I need the lower half of a two-blade folding propeller's hub. The datum is the motor's top face on its axis, in mm.

The motor offers a 13 mm round pilot, 2.5 high, and four M3 threads at (±5, ±9.7). The blades turn on shoulder screws at x = ±22, with a shoulder 6 across and 16 long and an M5 thread 6 long. Each blade's eye is 25 across and 8 thick, with a 1.5 washer above and below and 0.2 of play. The blade's neck is 21 wide, and the blade folds by 104 degrees either way. A cover plate, 3.04 thick, lies on top and holds the upper ends of the shoulders.

At 4,450 rpm each blade pulls outwards with 2.0 kN, about half of it on your part. Motor torque peaks at 4.5 N m. The load comes and goes with every flight, in rain and dust. Quantity: 6,000 a year.

Two opposed pulls of 2 kN, repeated every flight, rule out a casting with pores. The hub is milled from 7075-T6 and anodised.

An 8 mm base, 62 mm long, carries both pivots. A post of 18 x 28 mm rises from it to 19.2 mm and sets the gap for the blades: 8 + 2 x 1.5 + 0.2 = 11.2 mm. The post's sides stand 9 mm from the axis and the blades' eyes reach in to 9.5 mm, so they turn past it with 0.5 mm to spare. The tightest place comes at full fold, where the blade's 21 mm neck lies 0.2 mm from the post's rounded corner.

Each pivot has an M5 thread under a 6 mm seat, 1.76 mm deep. The seat holds the shoulder itself, so the blade's pull doesn't bend the thread. Half the pull gives 1,000 / (6 x 1.76) = 95 MPa there, well below this alloy's yield.

The 13.1 mm bore centres the hub on the motor's pilot. The M3 screws pass right through the post, so they clamp plate, hub and motor together.

The part in CadQuery (millimetres):

```python
"""Propeller hub. Hub and plate both hold each bolt's shoulder, so that the blade's pull doesn't bend its thread."""

import math
import cadquery as cq


def sin(degrees):
    return math.sin(math.radians(degrees))


def cos(degrees):
    return math.cos(math.radians(degrees))


SIDES = (1, -1)
CLEAR = {2.5: 2.9, 3: 3.4, 4: 4.5, 5: 5.5}
HUB_BORE = 13.1
HUB_SCREWS = [(x * 5, y * 9.7) for x in SIDES for y in SIDES]
BLADE_PIVOT, HUB_T, HUB_PLATE, HUB_END_R, HUB_POST, HUB_POST_R = 22, 8, 3.04, 9, (18, 28), 7
BLADE_ROOT_T = 8
WASHER_T = 1.5
BLADE_PLAY = 0.2
BOLT_SHOULDER = (6, 16)
BOLT_THREAD = (5, 6)
HUB_GAP = BLADE_ROOT_T + 2 * WASHER_T + BLADE_PLAY
BOLT_SEAT = HUB_T + HUB_GAP + HUB_PLATE - BOLT_SHOULDER[1]


def hub_outline():
    """A lozenge round the post and the two pivots."""
    corner = (HUB_POST[0] / 2 - HUB_POST_R, HUB_POST[1] / 2 - HUB_POST_R)
    lean = math.degrees(math.atan2(corner[1], BLADE_PIVOT - corner[0]) - math.asin((HUB_END_R - HUB_POST_R) / math.hypot(corner[1], BLADE_PIVOT - corner[0])))
    near, far = (corner[0] + HUB_POST_R * sin(lean), corner[1] + HUB_POST_R * cos(lean)), (BLADE_PIVOT + HUB_END_R * sin(lean), HUB_END_R * cos(lean))
    middle = (corner[0] + HUB_POST_R * sin(lean / 2), corner[1] + HUB_POST_R * cos(lean / 2))
    top = (corner[0], HUB_POST[1] / 2)
    end = BLADE_PIVOT + HUB_END_R
    return (
        cq.Workplane("XY")
        .moveTo(-top[0], top[1])
        .lineTo(top[0], top[1])
        .threePointArc(middle, near)
        .lineTo(far[0], far[1])
        .threePointArc((end, 0), (far[0], -far[1]))
        .lineTo(near[0], -near[1])
        .threePointArc((middle[0], -middle[1]), (top[0], -top[1]))
        .lineTo(-top[0], -top[1])
        .threePointArc((-middle[0], -middle[1]), (-near[0], -near[1]))
        .lineTo(-far[0], -far[1])
        .threePointArc((-end, 0), (-far[0], far[1]))
        .lineTo(-near[0], near[1])
        .threePointArc((-middle[0], middle[1]), (-top[0], top[1]))
        .close()
    )


post = cq.Workplane("XY").rect(*HUB_POST).extrude(HUB_T + HUB_GAP).edges("|Z").fillet(HUB_POST_R)

hub = (
    hub_outline()
    .extrude(HUB_T)
    .union(post)
    .copyWorkplane(cq.Workplane("XY", origin=(0, 0, HUB_T + HUB_GAP)))
    .pushPoints(HUB_SCREWS)
    .hole(CLEAR[3])
    .copyWorkplane(cq.Workplane("XY", origin=(0, 0, HUB_T)))
    .pushPoints([(x * BLADE_PIVOT, 0) for x in SIDES])
    .cboreHole(BOLT_THREAD[0], BOLT_SHOULDER[0], HUB_T - BOLT_SEAT)
    .copyWorkplane(cq.Workplane("XY", origin=(0, 0, HUB_T + HUB_GAP)))
    .pushPoints([(0, 0)])
    .hole(HUB_BORE)
)

result = hub
```
